Each side of the generator set's radiator is stayed by a sloping brace down to the skid. We need the piece that joins the brace's upper end to the fan shroud. Take the centre of the brace's bolt as datum.

The shroud is a box of 3 mm mild steel sheet. Its face towards the fan is 65 mm from the bolt, on the radiator's side, and its flat side wall runs on from there for 150 mm with nothing in the way. The brace ends in a flat, 6 mm thick, whose inner face lies 8 mm outside the plane of that wall. It takes an M12 bolt with a nut, and runs away from the radiator and down, at 54° to the level.

A 2 g jolt on the filled radiator puts 5 kN along the brace, as push or pull. It is all outdoors, and shakes with the engine. We build 150 sets a year with two each, and would like one piece for both sides.

The brace's flat lies 8 mm outside the shroud's wall, so an 8 mm plate laid on that wall meets it without a bend. It is cut from S235, which welds to the shroud, and being flat it fits either side.

The plate laps the wall by 25 mm and is 120 high there, because the thin sheet needs the pull spread over a long weld. From there it tapers towards the bolt.

The bolt hole is 13.5, and the 65 mm between it and the shroud leave room for a spanner on the nut behind. Along the pull there are 22 mm of plate beyond the hole.

- **Bending at the shroud's face:** the upright part of 5 kN is 4.1 kN. Over 65 mm and a section of 8 × 105, that is 4100 × 65 / 14,700 = 18 MPa.
- **Bolt on the hole:** 5000 / (12 × 8) = 52 MPa.

The two free corners are rounded to 15.

The model, in CadQuery:

```python
"""Brace ear."""

import cadquery as cq

LUG_T = 8

result = (
    cq.Workplane("XZ")
    .polyline([(-90, -50), (30, -20), (30, 30), (-90, 70)])
    .close()
    .extrude(LUG_T / 2, both=True)
    .edges("|Y and >X")
    .fillet(15)
    .faces("<Y")
    .workplane(origin=(0, 0, 0))
    .hole(13.5)
)
```
